- Protects four brake-release buttons on a robot. Pressing one can let an arm sink, so a sleeve, a leaning person or a dropped tool must not do it; a fingertip must.
- The buttons stand in a line, 22 mm apart, under rubber boots 14 mm across that rise 5 mm from a painted steel cover, 3 mm thick.
- It is fixed to the cover for good and must not open a leak.
- Room: the cover's edge is 41 mm from the line on one side. The nearest screws are 32 mm to that side and 69 mm along from the line's middle.
- Knocks from tools are likely.
- 600 a year.

A thick plate with a hole for each button guards every one separately; a rail round all four would still let something press two at once.

- **Thickness:** 8 mm. The boots rise 5, so each lies 3 mm deep.
- **Wells:** 16 mm across, 1 mm clear of the boot all round. At 22 mm pitch, 6 mm of steel stays between neighbours for a finger to feel. A tool's end thinner than 16 mm can still be pushed into a well. A dropped tool falls past, as the cover stands upright, and the buttons are live only while the cabinet's key switch is on brake release.
- **Outline:** 34 x 102 mm with corners of 8, which leaves 9 to 10 mm round the wells and keeps clear of the cover's edge and screws.

It is laser cut from S235, which welds to the steel cover. A weld needs no holes through the sheet, so the cover stays tight. Both are powder coated together.

CAD program (OpenSCAD, mm):

```openscad
// Button guard.

$fn = 96;

BUTTONS = [for (y = [-33, -11, 11, 33]) [18, y]];
BUTTON_GUARD = [34, 102, 8];
BUTTON_WELL = 16;

eps = 0.01;

module panel(size, radius) {
    offset(r = radius)
        square([size[0] - 2 * radius, size[1] - 2 * radius], center = true);
}

thick = BUTTON_GUARD[2];

difference() {
    linear_extrude(height = thick)
        panel(BUTTON_GUARD, 8);
    for (b = BUTTONS)
        translate([0, b[1], -eps])
            cylinder(d = BUTTON_WELL, h = thick + 2 * eps);
}
```
